Fifty-two tape feeders slide side by side over a bank plate. Your rail stops them, holds them upright and brings them power.

Datum: the plate's rear edge is y = 0, its top z = 0, its middle x = 0. The plate is 900 mm long and 25 mm thick, and its rear edge is free for fixing. Stations lie at 16 mm pitch, from x = -408 to x = 408. Each feeder's foot strikes at y = 0, up to z = 12. Each also has a key 4.94 mm wide, 4.53 mm to the right of its station's middle, from z = 79 to z = 89, which reaches 12 mm past y = 0.

A circuit board, 896 x 34 x 1.6 mm, serves all stations from z = 14 to z = 48. Its face must lie 2.4 mm behind the feeders' stop face. It has three holes for M3 screws, at x = -420, 0 and 420, all at z = 18.5. Spent tape falls behind the rail, so stay within y = 20 and below z = 100. Latches press each feeder home with about 14 N; a hand adds 100 N. 120 a year.

Stop face, key slots and board seat must agree at every station, so one bar carries all three: 6061, 900 x 114 x 15 mm, routed and hard anodised because keys slide in it.

It covers the plate's whole rear edge and rises to z = 89, level with the keys' tops. Three M6 screws from behind hold it to the plate. All 52 latches together press with about 730 N, which those screws carry easily. The rail's back has no counterbores, so cap heads, 6 mm high, would reach y = 21, 1 mm too far into the tape's way: the screws must have button heads, 3.3 mm high, which end at y = 18.3.

The 52 slots are 5 mm wide, so a key has 0.06 mm of play, and that far above the plate it keeps the feeder upright. That width is the finished one: a hard coat 0.05 mm thick grows about 0.025 mm on each wall, which would leave a key only 0.01 mm, so the slots are cut 5.05 mm wide before anodising; the model below still has them 5 mm wide. They run through the full thickness and are open at the top, so a plain cutter makes them, and they go 1 mm deeper than the keys, which therefore never land on the floor.

A groove 4 mm deep and 35 mm high runs the whole length. With the 1.6 mm board on its floor, the board's face lies 2.4 mm back, out of the feeders' way. Three M3 threads hold the board.

The part in CadQuery (millimetres):

```python
"""Stop rail. The feeders' noses stop on its face, and their keys enter the slots in its top, which hold them upright; the bus board lies sunk behind them.
Drawn where it stands in the machine: the plate's rear edge is at y = -520 here, and its top at z = 787."""

import cadquery as cq

PITCH = {3: 0.5, 4: 0.7, 5: 0.8, 6: 1, 8: 1.25, 10: 1.5, 16: 2, 20: 2.5, 30: 3.5}
CLEARANCE = {3: 3.4, 4: 4.5, 5: 5.5, 6: 6.6, 8: 9, 10: 11, 16: 17.5}


def mid(span):
    return (span[0] + span[1]) / 2


def row(count, pitch, middle=0):
    return [middle + (k - (count - 1) / 2) * pitch for k in range(count)]


STATION_PITCH = 16
STATIONS = 52
BOARD_T = 1.6
STATIONS_X = row(STATIONS, STATION_PITCH)
SOLE_Y = (-910, -520)
BANK_X, BANK_Y, BANK_Z = 450, (-900, SOLE_Y[1]), (762, 787)
KEY_W = 5
STOP_RAIL_T = 15
STOP_RAIL_TOP = 876
BUS_Y = BANK_Y[1] + 4
BUS_Z = (801, 835)
BUS_PLUG_X = 435
BUS_SCREW_D, BUS_SCREW_LENGTH = 3, 8
BUS_SCREWS = [(x, BUS_Z[0] + 4.5) for x in row(3, BUS_PLUG_X - 15)]
STOP_RAIL_SCREW_D = 6
STOP_RAIL_SCREWS = [(x, 772) for x in row(3, 384)]
FEEDER_X = (-7, 7)
NOSE_KEY_Z = (STOP_RAIL_TOP - 10, STOP_RAIL_TOP)
NOSE_KEY_W = KEY_W - 0.06
NOSE_KEY_X, NOSE_SLOT_Z = (FEEDER_X[1] - NOSE_KEY_W, FEEDER_X[1]), (NOSE_KEY_Z[0] - 1, STOP_RAIL_TOP)

front = cq.Workplane("XZ", origin=(0, BANK_Y[1], 0))
bus_seat = cq.Workplane("XZ", origin=(0, BUS_Y, 0))

rail = front.center(0, mid((BANK_Z[0], STOP_RAIL_TOP))).rect(2 * BANK_X, STOP_RAIL_TOP - BANK_Z[0]).extrude(-STOP_RAIL_T)

bus_recess = (
    front.center(0, mid(BUS_Z))
    .rect(2 * BANK_X, BUS_Z[1] - BUS_Z[0] + 1)
    .extrude(-(BUS_Y - BANK_Y[1]))
)
key_slots = (
    front.pushPoints([(x + mid(NOSE_KEY_X), mid(NOSE_SLOT_Z)) for x in STATIONS_X])
    .rect(KEY_W, NOSE_SLOT_Z[1] - NOSE_SLOT_Z[0])
    .extrude(-STOP_RAIL_T)
)
rail = rail.cut(bus_recess).cut(key_slots)

# Clearance holes for the screws that pass through the part.
rail = rail.copyWorkplane(front).pushPoints(STOP_RAIL_SCREWS).hole(CLEARANCE[STOP_RAIL_SCREW_D])

# Tapped holes: the thread runs 1.5 pitches past the screw's tip, and the core hole 2 more.
pitch = PITCH[BUS_SCREW_D]
reach = BUS_SCREW_LENGTH - BOARD_T
rail = (
    rail.copyWorkplane(bus_seat)
    .pushPoints(BUS_SCREWS)
    .hole(BUS_SCREW_D, reach + 1.5 * pitch)
    .copyWorkplane(bus_seat)
    .pushPoints(BUS_SCREWS)
    .hole(BUS_SCREW_D - pitch, reach + 3.5 * pitch)
)

result = rail
```
